Removable dust container of a robot vacuum cleaner, lifted straight up by finger and thumb and rinsed; 200,000 a year. Origin: robot's centre at floor level, y forward, mm.

- Well: front wall y−1, rear arc radius 92, 129.8 between side ribs at the top, 1° draft, floor z28.6; lid underside z59.9.
- Raised floor over the fan: top z42.1, radius 35.4 about (−2.5,−61.5), running straight back to the rear wall.
- Fan inlet collar: 40.8 diameter at (0,−61.5), up to z44.5.
- Intake tube: 49.6×10.1, round ends, at (0,−13.5), up to z47.
- Filter frame: a cap of 60.7 bore with a 60.1 bead 2 mm below its seat, clicked on and pulled off by hand.
- Cover: two spring loops, with windows 6.4 wide at the top and 5.4 at the foot.
- Hold at least 150 ml.
- Dust must not fall back down the tube when the fan stops.

PP suits a box that is rinsed, dropped and clicked open. It is moulded with 1.2 mm walls and parted at the rim, z 57.8.

The box fills the well with 0.4 mm of play. Its floor steps up over the fan and rests on the raised part, which closes the leak round the filter. The lower floor stays 0.3 mm clear. About 170 ml remain inside.

A chimney surrounds the intake tube to the same height, z 47, with a gap of 0.3 mm. Dust settles round it, and the long narrow gap lets little air past. Its foot is flared, and the box's lower edge is chamfered, so the box finds its place.

An open chimney would not do: level dust reaches the tube's mouth at about 80 ml, not 150, and what lies above that could fall back when the fan stops. A taller chimney is no cure, since 150 ml stands within 2 mm of the cover. So a light flap, hinged at its front edge, lies on the chimney's mouth; the air lifts it, and it drops shut when the fan stops. Two ribs in front of the chimney bear clips for its rod. Their mouths are 0.1 mm a side narrower than the rod, and 0.2 mm a side narrower than the seats below them. To strip that, the steel in each seat must ride out with the ejectors until the clip's arms are free to spread. The cover stops the flap at about 45°; with the cover off, a tab on the rod meets the box's front wall at about 48°, so the flap always falls back.

The flap is a separate PP moulding, asked of its own designer: a plate 52 × 12.5 × 0.5 mm with round ends, and a rod 1.4 mm thick and 36 mm long. The rod's axis lies 2 mm ahead of the plate and 0.6 mm above its underside, and the two are joined except for 2 mm at each clip, at x ±16. At the middle of the rod a tab, 4 mm wide and 0.8 mm thick, stands up to 3 mm above the axis. It weighs about 0.4 g, or 4 mN, which 13 Pa under it lifts from the tube's mouth of 3.1 cm². In a full box about 5 ml of dust, some 1 g, lie on it, and the lift needed is 45 Pa; the fan gives 350.

The filter's outlet is a ring 60 mm across with three lugs only 0.25 mm proud, about as much as the mould can strip. Two hollows, 24 mm wide, form a waist for finger and thumb. A lug in each takes the cover's loop.

The part in FreeCAD (millimetres):

```python
"""Dust box."""

import FreeCAD as App
import Part
from FreeCAD import Vector
from math import acos, degrees, radians, sqrt, tan

WALL, THIN, DRAFT = 1.6, 1.2, 1
TOP_Z = 61.5
CEILING_Z = TOP_Z - WALL
WELL_W, WELL_FRONT, WELL_R, WELL_Z = 132, -1, 92, 28.6
WELL_RIB = 1.1
INTAKE_Y, INTAKE_W, INTAKE_L, INTAKE_WALL, INTAKE_DRAFT = -13.5, 46, 6.5, 1.8, 0.6
INTAKE_TOP = 47
FLAP_X, FLAP_Y = 16, -5.3  # clips for the rod of the flap, which shuts the chimney's mouth
HUMP_R, HUMP_Z, INLET_R = 33.8, 40.5, 19
BOX_PLAY = 0.4
BOX_TOP = 57.8
LATCH_L = 8
LATCH_LUG_W = 5
LATCH_LUG = 0.9
BOX_Z, BOX_HUMP_Z = WELL_Z + 0.3, HUMP_Z + WALL  # the box sits on the hump, which shuts the way round its filter
OUTLET_Y, OUTLET_R, OUTLET_TOP, LUG = -57.5, 30, 49, 0.25
WAIST_Y, WAIST_X, WAIST_W = -34, 51.5, 24
FAN_Y = -61.5
SCROLL_X = -2.5

UP = Vector(0, 0, 1)


def outline(z, *arcs):
    """A closed wire at height z through arcs (x, y, radius, start angle, end angle), joined by lines."""
    curves = [Part.makeCircle(r, Vector(x, y, z), UP, start, end) for x, y, r, start, end in arcs]
    edges = []
    for curve, following in zip(curves, curves[1:] + curves[:1]):
        edges.append(curve)
        p, q = curve.Vertexes[-1].Point, following.Vertexes[0].Point
        if p.distanceToPoint(q) > 1e-5:
            edges.append(Part.makeLine(p, q))
    return Part.Wire(edges)


def pad(width, length, corner=0, at=(0, 0)):
    """The plan of a rectangle, with round corners if a radius is given."""
    def plan(z, grow=0.0):
        x, y = width / 2 + grow, length / 2 + grow
        if not corner:
            signs = [(1, 1), (-1, 1), (-1, -1), (1, -1), (1, 1)]
            return Part.makePolygon([Vector(at[0] + i * x, at[1] + j * y, z) for i, j in signs])
        r = corner + grow
        x, y = x - r, y - r
        return outline(z, (at[0] + x, at[1] + y, r, 0, 90), (at[0] - x, at[1] + y, r, 90, 180),
                       (at[0] - x, at[1] - y, r, 180, 270), (at[0] + x, at[1] - y, r, 270, 360))
    return plan


def prism(plan, grow, z0, z1, draft=DRAFT):
    """A solid on the plan from z0 to z1, narrowing toward z1."""
    narrowing = abs(z1 - z0) * tan(radians(draft))
    return Part.makeLoft([plan(z0, grow), plan(z1, grow - narrowing)], True, True)


def turned(*corners, angle=360):
    """Revolves a profile of (radius, z) corners about the z axis."""
    points = [Vector(r, 0, z) for r, z in corners]
    return Part.Face(Part.makePolygon(points + points[:1])).revolve(Vector(0, 0, 0), UP, angle)


AT_FAN = Vector(0, FAN_Y, 0)
AT_OUTLET = Vector(SCROLL_X, OUTLET_Y, 0)


def hump_plan(z, grow=0.0):
    """The raised part of the well's floor, over the blower."""
    r = HUMP_R + grow
    arc = Part.makeCircle(r, Vector(SCROLL_X, FAN_Y, z), UP, 0, 180)
    sides = Part.makePolygon([Vector(SCROLL_X - r, FAN_Y, z), Vector(SCROLL_X - r, -WELL_R - 5, z),
                              Vector(SCROLL_X + r, -WELL_R - 5, z), Vector(SCROLL_X + r, FAN_Y, z)])
    return Part.Wire([arc] + sides.Edges)


def intake_plan(z, grow=0.0):
    """The bore of the intake tube where it is narrowest, at the well's floor."""
    x, r = (INTAKE_W - INTAKE_L) / 2, INTAKE_L / 2 + grow
    return outline(z, (x, INTAKE_Y, r, -90, 90), (-x, INTAKE_Y, r, 90, 270))


def box_plan(z, grow=0.0):
    """The outside of the dust box at height z."""
    grow -= BOX_PLAY + (CEILING_Z - z) * tan(radians(DRAFT))
    r = 12 + grow
    x, front = WELL_W / 2 - WELL_RIB - 12, WELL_FRONT - 12
    back = -sqrt((WELL_R - 12) ** 2 - x ** 2)
    a = degrees(acos(x / (WELL_R - 12)))
    return outline(z, (x, front, r, 0, 90), (-x, front, r, 90, 180), (-x, back, r, 180, 180 + a),
                   (0, 0, WELL_R + grow, 180 + a, 360 - a), (x, back, r, 360 - a, 360))


def waist(grow=0.0):
    """The two hollows by which finger and thumb lift the box."""
    return [prism(pad(40, WAIST_W, 6, (side * (WAIST_X + 20), WAIST_Y)), grow, BOX_Z, BOX_TOP + THIN) for side in (1, -1)]


LATCH_PLACES = [(side * (WAIST_X + (BOX_TOP - BOX_Z) * tan(radians(DRAFT))), WAIST_Y) for side in (1, -1)]  # on the rim


def make_dust_box():
    chimney = INTAKE_WALL + 0.3
    box = Part.makeLoft([box_plan(BOX_Z), box_plan(BOX_TOP)], True, True)
    box = box.cut(waist()).removeSplitter()
    box = box.makeChamfer(0.7, [e for e in box.Edges if abs(e.CenterOfMass.z - BOX_Z) < 0.01])
    inside = Part.makeLoft([box_plan(BOX_Z + THIN, -THIN), box_plan(BOX_TOP, -THIN)], True, True)
    inside = inside.cut(waist(THIN) + [prism(hump_plan, WALL + BOX_PLAY + THIN, BOX_Z, BOX_HUMP_Z + THIN)])
    box = box.cut(inside)
    box = box.cut(prism(hump_plan, WALL + BOX_PLAY, BOX_Z, BOX_HUMP_Z))
    # chimney round the intake tube; with the flap on its mouth it keeps the dust from falling back, and its long close gap lets little air by
    box = box.fuse(prism(intake_plan, chimney + THIN, BOX_Z, INTAKE_TOP, INTAKE_DRAFT)).removeSplitter()
    box = box.cut(prism(intake_plan, chimney, BOX_Z, INTAKE_TOP, INTAKE_DRAFT))
    box = box.cut(prism(intake_plan, chimney + 0.7, BOX_Z, BOX_Z + 1.4, 30))
    # two ribs from the chimney to the front wall; on each stands a clip, into which the flap's rod is pressed from above
    low = INTAKE_TOP - 0.2
    corners = [(1.5, low - 0.5), (1.4, low + 1.9), (0.95, low + 1.9), (0.6, low + 1.4), (0.8, low + 0.9), (0.8, low),
               (-0.8, low), (-0.8, low + 0.9), (-0.6, low + 1.4), (-0.95, low + 1.9), (-1.4, low + 1.9), (-1.5, low - 0.5)]
    points = [Vector(-0.5, y, z) for y, z in corners]
    clip = Part.Face(Part.makePolygon(points + points[:1])).extrude(Vector(1, 0, 0))
    for x in (FLAP_X, -FLAP_X):
        box = box.fuse(prism(pad(1.4, 5.3, at=(x, FLAP_Y + 0.25)), 0, BOX_Z + THIN - 0.3, low, 0.6))
        box = box.fuse(clip.translated(Vector(x, FLAP_Y, 0)))
    box = box.removeSplitter()
    # outlet, with three lugs for the filter frame
    lug = turned((OUTLET_R - 0.2, OUTLET_TOP - 1.9), (OUTLET_R + LUG, OUTLET_TOP - 1.45), (OUTLET_R + LUG, OUTLET_TOP - 1.1),
                 (OUTLET_R - 0.2, OUTLET_TOP - 0.2), angle=13)
    outlet = turned((OUTLET_R - THIN, BOX_HUMP_Z + THIN), (OUTLET_R + 0.05, BOX_HUMP_Z + THIN), (OUTLET_R - 0.03, OUTLET_TOP - 0.3),
                    (OUTLET_R - 0.3, OUTLET_TOP), (OUTLET_R - THIN + 0.1, OUTLET_TOP))
    outlet = outlet.fuse([lug.rotated(Vector(0, 0, 0), UP, angle) for angle in (0, 120, 240)])
    box = box.fuse(outlet.translated(AT_OUTLET)).removeSplitter()
    r = INLET_R + 1.8
    inlet = turned((0, BOX_HUMP_Z), (r + 0.5, BOX_HUMP_Z), (r, BOX_HUMP_Z + 0.5), (r, BOX_HUMP_Z + THIN), (0, BOX_HUMP_Z + THIN))
    box = box.cut(inlet.translated(AT_FAN))
    for place in LATCH_PLACES:
        box = box.fuse(prism(pad(2 * LATCH_LUG, LATCH_LUG_W, at=place), 0, BOX_TOP, BOX_TOP - LATCH_L, 0.6))
    return box.removeSplitter()


result = make_dust_box()
Part.show(result)
```
